This part joins a buyer's servo motor to a slide's end plate, around the shaft coupling. z runs from the plate's face toward the motor, in mm from the screw axis.
- Plate: 46 bore, free to 2.4 deep; four M4 threads on a 70 circle, at 45° to the vertical; one 4 mm dowel, 14 to the right of the axis, seen from the motor, and 24 below it, standing out 4.
- Coupling: 30 across, turning, z 9 to 44. Its clamp screws lie at z 14.5 and 38.5; their keys come from above, 30° off vertical, one leaning to each side, and cross the vertical through the axis 21 above it. The buyer tightens one with the motor fitted.
- Motor: 60 square flange, 50 spigot, four M5 screws on a 70 circle at 45°, 14 x 30 shaft. The shaft's tip belongs at z 33.
- Peak torque 1.9 N m.
- The machine bed lies 52 below the axis.
- 300 a year.

The shaft fixes the length: its tip at z 33 plus 30 mm puts the motor's face at 63. Both registers have to be concentric, so the part is turned, from square 6061-T6 bar, and its flanges are milled afterwards.

A 35 mm bore clears the coupling by 2.5 all round, and a 42 mm barrel leaves a 3.5 wall. The spigot is 2 mm long, inside the free depth. The plate flange is 7 thick; the motor flange is 14, to hold the M5 threads beside a 6 mm deep recess.

Plate and motor screws share one circle and angle. The M4 screws are stood in from the side, and a straight 3 mm key drives them through the 4.2 mm cores of the motor threads.

A 6 mm hole lies over each clamp screw, at z 14.5 and 38.5, in line with its key. Seen from the motor, the first leans 30° to the left and the second 30° to the right. The 2.5 mm key is 2.9 across its corners, which leaves 1.5 all round. An end mill plunges the holes, since a drill would slide off the slope, and their rims are deburred. Pushing the slide's carriage by hand turns the coupling until the screw's socket shows in its hole. A 4.2 mm hole over the dowel clocks the part.

The holes stay open, and the coupling turns 6 mm below the barrel's top. A single slot over both screws, 10 wide, would let a fingertip reach it: ISO 13857 asks for 80 mm behind such a slot. Behind a round hole of up to 8 mm it asks for 5. The leaning holes measure 7 by 6 at the mouth, so they need no cover.

CAD program (FreeCAD, mm):

```python
"""Adapter."""

import math
import FreeCAD as App
import Part
from FreeCAD import Vector

EDGE = 0.5  # chamfers, on outer edges and the mouths of seats
CLEAR = {3: 3.4, 4: 4.5, 5: 5.5}
DOWEL_L = 10
DOWEL_IN = 6
FLANGE, FLANGE_R, INNER_T, OUTER_T, ADAPTER_L = 60, 2, 7, 14, 63
BARREL_D, BARREL_R, ADAPTER_BORE = 42, 2, 35
RECESS_D, RECESS_H, MOTOR_PCD = 50, 6, 70
ADAPTER_DOWEL, ADAPTER_DOWEL_HOLE = (14, -24), 4.2  # clocks the adapter on its spigot
KEY_HOLE_D, KEY_HOLE_Z = 6, (14.5, 38.5)  # one over each clamp screw of the coupling, too small for a fingertip to reach it
CLAMP_OFFSET, CLAMP_TILT = 10.5, 30  # the clamp screws' distance from the axis, and their lean off the vertical
REGISTER_D = 46
SPIGOT_H = 2
SPIGOT_PLAY = 0.04
SLIP_DEPTH = (DOWEL_L - DOWEL_IN + 1, DOWEL_L - DOWEL_IN + 2.5)


def circle(diameter, angles, centre=(0, 0)):
    return [(centre[0] + diameter / 2 * math.cos(math.radians(a)), centre[1] + diameter / 2 * math.sin(math.radians(a))) for a in angles]


MOTOR_SCREWS = circle(MOTOR_PCD, range(45, 360, 90))
ADAPTER_SCREWS = MOTOR_SCREWS  # in line, so that a straight 3 mm key reaches each through the 4.2 core of a motor hole


def rims(part, diameter, *heights):
    """The round edges of that diameter at those heights."""
    return [e for e in part.Edges if isinstance(e.Curve, Part.Circle) and abs(2 * e.Curve.Radius - diameter) < 1e-3
            and any(abs(e.Curve.Center.z - z) < 1e-3 for z in heights)]


def rise(edge):
    return abs(edge.Vertexes[0].Z - edge.Vertexes[-1].Z)


flanges = []
for start, thickness in ((0, INNER_T), (ADAPTER_L - OUTER_T, OUTER_T)):
    flange = Part.makeBox(FLANGE, FLANGE, thickness, Vector(-FLANGE / 2, -FLANGE / 2, start))
    flange = flange.makeFillet(FLANGE_R, [e for e in flange.Edges if rise(e) > 1e-3])
    flange = flange.makeChamfer(EDGE, [e for e in flange.Edges if rise(e) < 1e-3])
    flanges.append(flange)

barrel = Part.makeCylinder(BARREL_D / 2, ADAPTER_L)
adapter = barrel.multiFuse(flanges).removeSplitter()
adapter = adapter.makeFillet(BARREL_R, rims(adapter, BARREL_D, INNER_T, ADAPTER_L - OUTER_T))

spigot = Part.makeCylinder((REGISTER_D - SPIGOT_PLAY) / 2, SPIGOT_H, Vector(0, 0, -SPIGOT_H))
adapter = adapter.fuse(spigot).removeSplitter()

adapter = adapter.cut(Part.makeCylinder(ADAPTER_BORE / 2, ADAPTER_L + SPIGOT_H, Vector(0, 0, -SPIGOT_H)))
adapter = adapter.cut(Part.makeCylinder(RECESS_D / 2, RECESS_H, Vector(0, 0, ADAPTER_L - RECESS_H)))
adapter = adapter.makeChamfer(EDGE, rims(adapter, RECESS_D, ADAPTER_L) + rims(adapter, ADAPTER_BORE, ADAPTER_L - RECESS_H, -SPIGOT_H)
                              + rims(adapter, REGISTER_D - SPIGOT_PLAY, -SPIGOT_H))

holes = [Part.makeCylinder(CLEAR[4] / 2, INNER_T, Vector(x, y, 0)) for x, y in ADAPTER_SCREWS]
holes += [Part.makeCylinder(5 / 2, OUTER_T, Vector(x, y, ADAPTER_L - OUTER_T)) for x, y in MOTOR_SCREWS]
holes.append(Part.makeCylinder(ADAPTER_DOWEL_HOLE / 2, SLIP_DEPTH[0], Vector(*ADAPTER_DOWEL, 0)))
for side, z in zip((1, -1), KEY_HOLE_Z):  # from inside the bore up through the wall, along the key
    key_hole = Part.makeCylinder(KEY_HOLE_D / 2, BARREL_D / 2, Vector(side * CLAMP_OFFSET, 0, z), Vector(0, 1, 0))
    key_hole.rotate(Vector(0, 0, 0), Vector(0, 0, 1), side * CLAMP_TILT)
    holes.append(key_hole)

result = adapter.cut(holes).removeSplitter()
Part.show(result)
```
